Needed: 4,000 a year of the catch on a cabinet door that a latch's claw hooks to draw the door shut. Datum: the door's front face and its flat right side.

1. The door's side is 22 mm deep, 3 mm thick plastic, reachable from behind.
2. The claw's nose is 25 mm wide. At rest its inner face is 5.3 mm behind the door's front, and it should bear 5.7 mm off the side.
3. It pulls straight back, with up to 82 N.
4. The claw's two flanks are 28.6 mm apart inside and come down on the door either side of the catch.
5. The nose's end turns in, to 1.4 mm behind its inner face. To release, the latch's lever first runs the nose forward, clear of the catch, and the claw then swings outward; nothing may block its nose from lifting off then.
6. The door is wiped with water and detergent.

A strip with one bend does the job: stainless steel 304, 1.2 mm thick, stamped and 25 mm wide. It passes between the claw's flanks with 1.8 mm on each side.

The flat foot ends 21.5 mm behind the door's front, just inside its depth. From it a lip 7 mm long rises forward at 45°. The lip's front edge meets the nose at the required point, and the slope leaves room beneath for the nose's end. At rest the lip overhangs that end by 1.4 mm, so the claw stays hooked; once the lever has run the nose forward, it is free to lift away.

Two M3 screws through the foot, 14 mm apart, take the pull. The foot is weakest across their 3.4 mm holes: 82 N x 5.1 mm = 420 N mm on a section modulus of 4.4 mm³, about 96 MPa. That is under half of the steel's yield, so the thin strip is enough.

CAD program (FreeCAD, mm):

```python
"""Keeper.

X runs back and Y off the door's side. The latch's points and KEEPER_TIP are measured from the door's front and side;
the solid's origin is the middle of the foot's rear end, on the door's side and 21.5 behind its front.
"""

import FreeCAD as App
import Part
from FreeCAD import Vector
from math import cos, radians, sin

M3_CLEAR = 3.4
LATCH_T = 1.2
PIVOT, CRANK = (42, 8), (9, -2.6)       # the claw's pull passes 2.5 inside the pivot, past dead centre
RIVET_AT = (PIVOT[0] + CRANK[0], PIVOT[1] + CRANK[1])
CLAW_WEB = 12
CLAW_TILT = 12
CLAW_REACH = 43.5
Z_AXIS = Vector(0, 0, 1)
NOSE_AT = Vector(*RIVET_AT, 0) + App.Rotation(Z_AXIS, CLAW_TILT).multVec(Vector(-CLAW_REACH, CLAW_WEB - 2 * LATCH_T, 0))
KEEPER_W, KEEPER_END, KEEPER_RISE, KEEPER_HOLES = 25, 21.5, 45, [(-4.5, -7), (-4.5, 7)]
KEEPER_TIP = NOSE_AT - Vector(LATCH_T, 0, 0) + App.Rotation(Z_AXIS, -KEEPER_RISE).multVec(Vector(0, LATCH_T / 2, 0))      # its front edge bears in the claw's nose, on the line of pull
KEEPER_LIP = (KEEPER_TIP.y - LATCH_T * (2 - 1.5 * cos(radians(KEEPER_RISE)))) / sin(radians(KEEPER_RISE))
KEEPER_FOOT = KEEPER_END - KEEPER_TIP.x - KEEPER_LIP * cos(radians(KEEPER_RISE)) - 1.5 * LATCH_T * sin(radians(KEEPER_RISE))


def bend_point(radius, angle):
    """A point on the bend between foot and lip, at an angle from the foot's end."""
    a = radians(angle)
    return Vector(-KEEPER_FOOT - radius * sin(a), 2 * LATCH_T - radius * cos(a), -KEEPER_W / 2)


# Bent sheet seen on edge
r_in, r_out = LATCH_T, 2 * LATCH_T
lip = Vector(-cos(radians(KEEPER_RISE)), sin(radians(KEEPER_RISE)), 0) * KEEPER_LIP
foot_bottom = Vector(0, 0, -KEEPER_W / 2)
foot_top = Vector(0, LATCH_T, -KEEPER_W / 2)
out_start, out_mid, out_end = [bend_point(r_out, a) for a in (0, KEEPER_RISE / 2, KEEPER_RISE)]
in_start, in_mid, in_end = [bend_point(r_in, a) for a in (0, KEEPER_RISE / 2, KEEPER_RISE)]

profile = Part.Wire([
    Part.LineSegment(foot_bottom, out_start).toShape(),
    Part.Arc(out_start, out_mid, out_end).toShape(),
    Part.LineSegment(out_end, out_end + lip).toShape(),
    Part.LineSegment(out_end + lip, in_end + lip).toShape(),
    Part.LineSegment(in_end + lip, in_end).toShape(),
    Part.Arc(in_end, in_mid, in_start).toShape(),
    Part.LineSegment(in_start, foot_top).toShape(),
    Part.LineSegment(foot_top, foot_bottom).toShape(),
])
keeper = Part.Face(profile).extrude(Vector(0, 0, KEEPER_W))

for x, z in KEEPER_HOLES:
    keeper = keeper.cut(Part.makeCylinder(M3_CLEAR / 2, LATCH_T, Vector(x, 0, z), Vector(0, 1, 0)))

result = keeper
Part.show(result)
```
